Design the hub that serves both the road wheels and the idlers of a rubber-tracked carrier, 2,000 a year. From its middle plane, two 6204 bearings (20 × 47 × 14) have their outer faces at ±54 mm, with a spacer between them whose collar is 38 mm across. On a road wheel, two welded discs with 56.2 mm bores have their inner faces at ±31; on an idler, two dishes sit in the same places and a 20 mm disc with a 59.2 mm bore sits in the middle. The track's guide horns pass between a road wheel's discs and come within 44 mm of the axis. One wheel may carry 3 kN, with 2.1 kN sideways at its 73 mm tread radius in a skid turn.

Bearings, discs and horns fix most of the section, so I turn it from thick S355 tube, 108 mm long. Each end has a seat of 46.98 mm, 14 deep, with a 0.8 mm lead-in. The bore between the seats is 40 mm, which gives the outer rings a 3.5 mm shoulder and lets the spacer's collar through.

Outside, the ends are 56 mm and the middle 59. The step at ±31 mm is what the discs or dishes are pushed against, so their spacing needs no jig. The same 59 mm waist takes the idler's central disc, and still leaves 14 mm to the horns.

Welding pulls a seat with only 4.5 mm of wall round it out of true, so the seats are ground after the discs are on. In a skid turn the bearings, 94 mm apart, share 2.1 kN × 73 / 94 = 1.6 kN as a couple.

The part in CadQuery (millimetres):

```python
"""Wheel hub."""

import cadquery as cq

RACE = 47
BEARING_W = 14
SEAT_D = RACE - 0.02
HUB_L, HUB_D, HUB_WAIST, HUB_BORE = 108, 56, 59, 40
DISH_GAP = 62
LEAD_IN = 0.8


def both_ends(points):
    """A profile given for z >= 0, followed by its mirror image."""
    return points + [(r, -z) for r, z in reversed(points)]


end, seat = HUB_L / 2, HUB_L / 2 - BEARING_W
outside = [(HUB_D / 2 - 1, end), (HUB_D / 2, end - 1), (HUB_D / 2, DISH_GAP / 2), (HUB_WAIST / 2, DISH_GAP / 2)]
inside = [(HUB_BORE / 2, seat), (SEAT_D / 2, seat), (SEAT_D / 2, end - LEAD_IN), (SEAT_D / 2 + LEAD_IN, end)]
hub = cq.Workplane("XZ").polyline(both_ends(inside + outside)).close().revolve(360, (0, 0), (0, 1))

result = hub
```
